Three trays like shelves stand out behind a delivery robot's spine. Design the one that serves at every level. Distances run back from the spine's face; x is from the middle.

- Two steel arms, 15 mm square, lie under it at x ±125 and reach 310 back.
- Screws of 3.5 mm for plastic come up through the arms, 55 and 285 back.
- It carries 10 kg of dishes, including a 280 mm plate, on a loose 2 mm mat.
- Dishes must not slide off when the robot brakes, and small spills must stay on it.
- Guests brush past, so rear corners must be well rounded. It must stay inside the base's outline, 450 wide and 430 back.
- A separate shell hides arms and underside.
- It is wiped many times a day. We need 4,500 a year.

At 4,500 a year a mould for one shared tray is easily justified, and ABS wipes clean. The tray is 410 x 383 mm, with 86 mm radii at the rear corners and 20 mm at the spine.

The floor lies 7 mm below the rim, so about 5 mm of lip stands above the mat. Round the two rear corners the rim drops by 3.5 mm.

A 2.5 mm floor would sag between arms 250 mm apart. Five ribs run across and three run back, 9.5 mm deep, and all but the middle lengthwise one rest on the arms. They are 1.3 mm thick there and about 1.6 at the floor, thin enough to limit sink marks on the top. Four bosses of 7.5 mm with 2.8 mm bores take the screws. The outer edge is 13 mm high and hangs below the floor, which gives the hidden shell a rim to tuck into.

CAD program (build123d, mm):

```python
"""Tray. The spine's face is at y = 160 and -y runs back from it; z = 0 is the top of the rim."""

import functools
import math
from build123d import *

draft = 1
tray_plan = (205, -224, 159, 86, 20)
tray_edge, tray_wall, tray_floor = 13, 2.5, 7
tray_fillet = 0.7  # at the rim's root, above and below the floor; more would sink the rim's face
rim_drop, rim_half, rim_end = 3.5, 118, -128  # the rim is lower round the two rear corners
tray_ribs, rib_t, tray_rib_ys = 19, 1.3, (105, 47, -10, -67, -125)
pan_plan = (155, -174, 154, 36, 16)
tray_screw_ys, tray_boss = (tray_rib_ys[0], tray_rib_ys[-1]), (7.5, 2.8)  # for ST3.5 screws
frame_x = 125
UP = (0, 0, 1)
STANDING = (Align.CENTER, Align.CENTER, Align.MIN)


def facing(at, way):
    """A plane through a point, with its x across the robot where it can be."""
    return Plane(at, x_dir=(0, 1, 0) if abs(Vector(way).X) > 0.9 else (1, 0, 0), z_dir=way)


def inset(outline, by):
    half, rear, front, r_rear, r_front = outline
    return half - by, rear + by, front - by, r_rear - by, r_front - by


def plan(outline, z=0):
    half, rear, front, r_rear, r_front = outline
    with BuildSketch(Plane.XY.offset(z)) as s:
        with Locations((0, (rear + front) / 2)):
            Rectangle(2 * half, front - rear)
        fillet([v for v in s.vertices() if abs(v.Y - rear) < 0.01], r_rear)
        fillet([v for v in s.vertices() if abs(v.Y - front) < 0.01], r_front)
    return s.sketch


def peg(at, way, d, length, taper=draft):
    """A round pin that has its diameter at a point and grows along a way."""
    with BuildPart(facing(at, way)) as p:
        if taper:
            Cone(d / 2, d / 2 + length * math.tan(math.radians(taper)), length, align=STANDING)
        else:
            Cylinder(d / 2, length, align=STANDING)
    return p.part


def at_level(edges, axis, level):
    """The edges that lie at one level along an axis."""
    return [e for e in edges if all(abs((e @ k).dot(axis.direction) - level) < 0.01 for k in (0, 0.5, 1))]


@functools.cache
def make_tray():
    under = tray_floor + tray_wall
    with BuildPart() as p:
        extrude(plan(tray_plan, -tray_edge), amount=tray_edge, taper=2)
        fillet(p.edges().group_by(Axis.Z)[-1], 1)
        extrude(plan(inset(tray_plan, tray_wall + 1), -tray_floor), amount=tray_floor, taper=-3, mode=Mode.SUBTRACT)
        extrude(plan(inset(tray_plan, tray_wall), -tray_edge), amount=tray_edge - under, taper=2, mode=Mode.SUBTRACT)
        fillet([e for z in (-tray_floor, -under) for e in at_level(p.edges(), Axis.Z, z)], tray_fillet)
        with BuildSketch(Plane.XY.offset(-rim_drop)):
            with Locations(*[(x * (rim_half + 60), rim_end - 60) for x in (-1, 1)]):
                Rectangle(120, 120)
        extrude(amount=rim_drop + 1, taper=-30, mode=Mode.SUBTRACT)
        with BuildSketch(Plane.XY.offset(-tray_ribs)):  # ribs that lie on the arms
            with Locations(*[(0, y) for y in tray_rib_ys]):
                Rectangle(2 * pan_plan[0] + 40, rib_t)
        extrude(amount=tray_ribs - under + 0.5, taper=-draft)
        with BuildSketch(Plane.XY.offset(-tray_ribs)):
            with Locations(*[(x, (pan_plan[1] + pan_plan[2]) / 2 - 12) for x in (-frame_x, 0, frame_x)]):
                Rectangle(rib_t, pan_plan[2] - pan_plan[1] + 16)
        extrude(amount=tray_ribs - under + 0.5, taper=-draft)
        for x in (-frame_x, frame_x):
            for y in tray_screw_ys:
                add(peg((x, y, -tray_ribs), UP, tray_boss[0], tray_ribs - under + 0.5))
                add(peg((x, y, -tray_ribs), UP, tray_boss[1], tray_ribs - under + 0.5, 0), mode=Mode.SUBTRACT)
    return p.part


result = make_tray()
```
